- Closes the battery opening in a robot base's connector plate and carries the battery board, so that cells can be changed while the cabinet stays plugged in.
- Datum: centre of the opening, which is 60 wide and 64 high.
- Plate: M3 threads 37 mm above and below the datum. A foam gasket, 0.7 mm when squeezed, lies between.
- Board: 58 x 62 mm, on four M3 standoffs at 50 x 54 mm. Their shanks are 4.2 mm across and 10 long, and are pressed in.
- Room: a connector's flange begins 40 mm to the right of the datum, and its levers, 12 to 24 mm above the plate, begin at 34 mm. A screw head, 8.5 mm across, stands 38 mm to the left and 41 above. An air fitting, 17 mm across flats, stands 14 mm to the left and 51 below.
- Load: the board's weight and the hand that pulls it out.
- IP54; 300 a year.

Board and hatch should come out as one, so the hatch itself holds the standoffs. It is laser cut from S235, 4 mm thick, which gives each pressed standoff 4 mm of grip and leaves 6 mm of it to space the board.

The outline is 66 x 81 mm with 5 mm corners. It laps the opening by 3 mm at the sides, where the screw head at the left and the connector's levers at the right leave little room, and by 8.5 mm above and below, where the two 3.4 mm screw holes lie. The narrow sides rely on a flat plate to squeeze the gasket, another reason not to go thinner. The four 4.2 mm holes are reamed in a jig, because a laser-cut hole is too rough for a press fit. The hatch is then tumbled and powder coated, with these four holes plugged, since the coat would spoil their fit.

The air fitting sets the height. Its hexagon is 19.6 mm across corners and may stop at any angle, so a corner can reach to 41.2 mm below the datum. A hatch 84 mm high, with its edge at 42, would foul that corner by 0.8 mm. At 81 mm the edge lies at 40.5 and clears it by 0.7 mm, which leaves 1.8 mm of steel outside the screw holes. The gasket would meet the same corner, so its designer is asked to make it 81 mm high too.

The part in OpenSCAD (millimetres):

```openscad
// Battery hatch. Comes out with the board, so that the cells are changed with the cabinet plugged in

$fn = 96;

clear_m3 = 3.4;
board_screws = [50, 54];
hatch_w = 66;
hatch_h = 81;  // its lower edge clears the air fitting's corners
hatch_t = 4;
hatch_r = 5;
hatch_screws = [[0, -37], [0, 37]];
standoff_d = 4.2;

function corners(w, h, x = 0, y = 0) =
    [for (i = [-1, 1], j = [-1, 1]) [x + i * w / 2, y + j * h / 2]];

module holes(at, d) {
    for (p = at)
        translate(p)
            circle(d = d);
}

linear_extrude(hatch_t)
    difference() {
        offset(r = hatch_r)
            square([hatch_w - 2 * hatch_r, hatch_h - 2 * hatch_r], center = true);
        holes(hatch_screws, clear_m3);
        holes(corners(board_screws[0], board_screws[1]), standoff_d);
    }
```
